Each spray valve on an orchard sprayer's mast needs a holder that also shields it from branches, which strike from ahead.

- Datum: the valve body's middle, and the height of the air outlet beside it.
- Valve body: 42 mm wide, 75 from front to rear, 23 to 72 mm high. The hexagons on its top, up to 24 mm across flats, reach 82 mm. It has an M6 thread in the middle of its front face, at 52 mm, and is put in from below.
- A 28 mm thick liquid pipe crosses under the body; its top is at 29 mm.
- The cable plug leaves sideways at the rear: 16 to 32 mm behind the middle, 54 to 66 mm high, with its long edges bevelled by 2 mm.
- Support: the front face of a 4 mm steel arm, 40.5 mm behind the middle, whose top edge is 40 mm high.
- Valve and hose weigh under 1 kg.
- Wet with spray. 160 a year.

The shield has to be high in front and low behind, where the plug leaves. A rectangular tube, cut square at the bottom and on the slant at the top, gives both with two saw cuts and no fold.

I take 50 x 80 x 2 mm in S235. Inside it is 46 x 76 mm, so the valve slides up with 2 mm at each side and 1 mm behind. The front wall reaches 86 mm, 14 above the valve's body and 4 above its hexagons. The rear wall ends at 40 mm, level with the arm's top, and is welded to it. The slope between them, about 30°, just passes under the plug, 0.9 mm from its bevelled edge.

The lower edge is at 31 mm, 2 mm above the pipe. One 6.6 mm hole in the front wall, at 52 mm, takes the valve's screw, which can be reached from ahead. The bracket is open at both ends, so zinc and water run out.

The part in CadQuery (millimetres):

```python
"""Nozzle bracket. Its origin is the tube's middle, 0.5 mm behind the valve body's, at the air outlet's height."""

import cadquery as cq

CLEAR = {3: 3.4, 4: 4.5, 5: 5.5, 6: 6.6, 8: 9, 10: 11, 12: 13.5, 16: 17.5, 20: 22}  # ISO 273, medium
BRACKET = (50, 80, 2)
BRACKET_Z = (31, 40, 86)
BRACKET_SCREW_Z = 52


def square_tube(length, w, h, wall):
    bore = cq.Workplane("XY").rect(w - 2 * wall, h - 2 * wall).extrude(length).edges("|Z").fillet(wall)
    return cq.Workplane("XY").rect(w, h).extrude(length).edges("|Z").fillet(2 * wall).cut(bore)


(w, h, wall), (foot, rear, front) = BRACKET, BRACKET_Z
side = (
    cq.Workplane("YZ")
    .polyline([(-h / 2, foot), (h / 2, foot), (h / 2, front), (-h / 2, rear)])
    .close()
    .extrude(w, both=True)
)
valve_screw = (
    cq.Workplane("XZ", origin=(0, h / 2, BRACKET_SCREW_Z))
    .circle(CLEAR[6] / 2)
    .extrude(2 * wall, both=True)
)

result = square_tube(front + 1, w, h, wall).intersect(side).cut(valve_screw)
```
